Coolant must not get under a motor's power receptacle, and this seal lies between its flange and a cast terminal box. Both share the receptacle's axis as centre. The flange is 35 mm square with four M3 screws at (±13.5, ±13.5), and a 25 mm barrel passes down through the seal. The box's face is about 38 mm square round a 31 mm square opening whose corners are solid under the screws, out to 3.3 mm from each screw's axis. The screws' torque alone sets the squeeze, oil splash and about 80 °C are to be expected, and 20,000 motors a year take one each.

A flat ring between two flat faces needs no mould: it is cut from sheet on a steel-rule die. Nitrile stands the oil and the temperature.

The sheet is 1 thick and is meant to close to 0.8, a squeeze of a fifth. No stop limits the screws here, so thin sheet keeps the flange from sinking far or tilting if one screw is tighter.

At the middle of each side the clamped strip is (35 − 31)/2 = 2 wide. It is narrowest between each screw hole and the opening, 3.3 − 1.6 = 1.7, and there it must stop coolant that creeps in past the screw's head. The gasket therefore covers the whole flange and is 36.6 square with 3 mm corners. The hole is 25.4, a 0.2 gap round the barrel, and the four screw holes are 3.2, so barrel and screws locate it. Outside each screw hole 3.2 of rubber remains, enough to handle without tearing.

The part in CadQuery (millimetres):

```python
"""Power gasket."""

import cadquery as cq

POWER = dict(flange=35, holes=27, thread=28.6, bore=23.6, barrel=25, back=5, neck=3.4, pin=2.4)
SHELL_GASKET_T = 1


def corners(x, y):
    return [(x, y), (-x, y), (-x, -y), (x, -y)]


shell = POWER

gasket = (
    cq.Workplane("XY")
    .rect(shell["holes"] + 9.6, shell["holes"] + 9.6)
    .extrude(SHELL_GASKET_T)
    .edges("|Z")
    .fillet(3)
    .faces(">Z")
    .workplane(origin=(0, 0, SHELL_GASKET_T))
    .hole(shell["barrel"] + 2 * 0.2)
    .pushPoints(corners(shell["holes"] / 2, shell["holes"] / 2))
    .hole(3.2)
)

result = gasket
```
